A robot's forearm leaves its elbow joint at a right angle. Design the hollow piece between them.

Zero is the centre of the elbow's seam; z runs along the elbow's axis into the joint. The joint brings a Ø108 spigot, 13 mm long, inside a Ø120 outline. The forearm's seam is centred at x = 86, z = −74 and faces along +x. Its spigot is Ø78, 16 mm long, inside a Ø90 outline.

Both spigots carry an O-ring and M4 threads for radial screws, 7.2 mm inside the seam: eight at the elbow, twelve at the forearm. A 12 mm rubber band, 1.5 mm thick, covers each ring of screws. A 1 mm slide ring lies in the elbow's seam, and the forearm's Ø90 shoulder reaches 1 mm inside its own, so both ports must end 1.2 mm inside the seams. Ø3 pins, 3.7 mm inside the seams, set the angles; they point to +x at the elbow and to −z at the forearm. The screws are evenly spaced, with the pin midway between two of them.

Peak moment is 150 N m. Three cables pass through. Splashed cleaner outside. 20 a year.

The hollow, curved passage suits a sand casting round one core, in A356. At 20 a year a pattern is enough.

The body sweeps through round sections from Ø121 at the elbow to Ø91 at the forearm. The wall is 4.5 mm in the middle and grows to 9.5 mm at both ports, which gives metal for machining. The smooth passage lets the cables turn without an edge.

Both ports are then milled: a bore for the spigot and its O-ring, a floor for it to stand on, a rebate for the band, and a slot for the pin. Under the band 4.5 mm of wall remains, enough to sink the M4 heads below the rubber.

The forearm port is the weakest section. With its twelve countersunk holes taken off, 150 N m give about 10 MPa. The most loaded screw there carries 4 × 150,000 / (12 × 78) = 640 N. Paint protects the outside.

The model, in CadQuery:

```python
"""Elbow bend."""

import math
import cadquery as cq

SEAM_GAP = 1.2
BAND_WALL = 1.5
BARREL_SWELL = 1
LEAD_IN = 0.5
SLIP = 0.04
HEAD_SINK = 0.3  # countersunk heads lie this far under a curved face
CLOCK_PIN = (3, 8)
CLOCK_SLOT = 4.5


class SeamSize:
    """A size of connection: a spigot in a port, and a ring of screws under a band."""

    def __init__(self, barrel, band, port_wall, spigot_length, link_screw, count):
        self.barrel, self.band, self.port_wall = barrel, band, port_wall
        self.spigot_length, self.link_screw, self.count = spigot_length, link_screw, count
        self.radius = (barrel + BARREL_SWELL) / 2
        self.spigot = barrel - 2 * (BAND_WALL + port_wall)
        self.screw_z = -SEAM_GAP - band / 2


MEDIUM = SeamSize(barrel=120, band=12, port_wall=4.5, spigot_length=13, link_screw=(4, 10), count=8)
ROOT = SeamSize(barrel=90, band=12, port_wall=4.5, spigot_length=16, link_screw=MEDIUM.link_screw, count=12)
BEND_DROP, BEND_PORT, BEND_WALL = 74, 86, 4.5  # the elbow bend: from the seam to the forearm's axis, and along that axis
BEND_END = cq.Plane(origin=(BEND_PORT, 0, -BEND_DROP), xDir=(0, 0, -1), normal=(1, 0, 0))
CLEARANCE = {3: 3.4, 4: 4.5, 5: 5.5, 6: 6.6, 8: 9, 10: 11}


def countersink(size, depth, above=1.0):
    """For an ISO 10642 head whose face lies at the origin, looking along x."""
    head, hole = 2.24 * size, CLEARANCE[size]
    return (
        cq.Workplane("XZ")
        .polyline([(above, 0), (above, head / 2 + above), ((hole - head) / 2, hole / 2), (-depth, hole / 2), (-depth, 0)])
        .close()
        .revolve(360, (0, 0, 0), (1, 0, 0))
    )


def link_screws(j, seam, sunk=HEAD_SINK):
    """The ring of radial screws under a seam band, about the seam."""
    screw = countersink(j.link_screw[0], j.port_wall + 1).val()
    return (
        cq.Workplane(seam)
        .workplane(offset=j.screw_z)
        .polarArray(j.barrel / 2 - BAND_WALL - sunk, 180 / j.count, 360, j.count)
        .eachpoint(lambda place: screw.moved(place), True)
    )


def cut_port(body, j, seam):
    """A port that takes a spigot: bore with shoulder, rebate for the seam band, the ring of countersunk holes, and the slot for the spigot's pin."""
    outside, rebate, bore = j.barrel / 2 + 4, j.barrel / 2 - BAND_WALL, j.spigot / 2
    band_end = -SEAM_GAP - j.band
    port = (
        cq.Workplane(seam)
        .transformed(rotate=(90, 0, 0))
        .polyline([
            (0, 10), (outside, 10), (outside, band_end), (rebate, band_end), (rebate, -SEAM_GAP), (bore + LEAD_IN, -SEAM_GAP),
            (bore, -SEAM_GAP - LEAD_IN), (bore, -j.spigot_length), (0, -j.spigot_length),
        ])
        .close()
        .revolve(360, (0, 0, 0), (0, 1, 0))
    )
    slot = (
        cq.Workplane(seam)
        .transformed(offset=(bore, 0, -SEAM_GAP))
        .box(2 * j.port_wall + 2, CLOCK_PIN[0] + SLIP, 2 * CLOCK_SLOT)
    )
    return body.cut(port).cut(link_screws(j, seam)).cut(slot)


def bend_body(walls, beyond=0.0):
    """The elbow bend through round sections that fan about its throat; with walls, the room inside."""
    start, end = MEDIUM.spigot_length + 1.5, BEND_PORT - ROOT.spigot_length - 1.5
    big, small = MEDIUM.radius, ROOT.radius
    sections = []
    for k, wall in enumerate(walls):
        turn = math.radians(90 * k / (len(walls) - 1))
        throat = cq.Vector(end - (end - big) * math.cos(turn), 0, -start - (BEND_DROP - small - start) * math.sin(turn))
        back = cq.Vector(end - (end + big) * math.cos(turn), 0, -start - (BEND_DROP + small - start) * math.sin(turn))
        across = (throat - back).normalized()
        plane = cq.Plane(origin=(throat + back) * 0.5, xDir=across, normal=across.cross(cq.Vector(0, -1, 0)))
        sections.append(cq.Workplane(plane).circle((throat - back).Length / 2 - wall).val())
    bend = cq.Workplane(obj=cq.Solid.makeLoft(sections))
    upper = cq.Solid.extrudeLinear(bend.faces(">Z").val(), cq.Vector(0, 0, start + beyond))
    side = cq.Solid.extrudeLinear(bend.faces(">X").val(), cq.Vector(BEND_PORT - end + beyond, 0, 0))
    return bend.union(upper).union(side)


BEND_WALLS = (9.5, 5.5, BEND_WALL, BEND_WALL, BEND_WALL, 6, 9.5)

part = bend_body([0] * len(BEND_WALLS)).cut(bend_body(BEND_WALLS, 1))
part = cut_port(part, MEDIUM, cq.Plane.XY())
part = cut_port(part, ROOT, BEND_END)

result = part
```
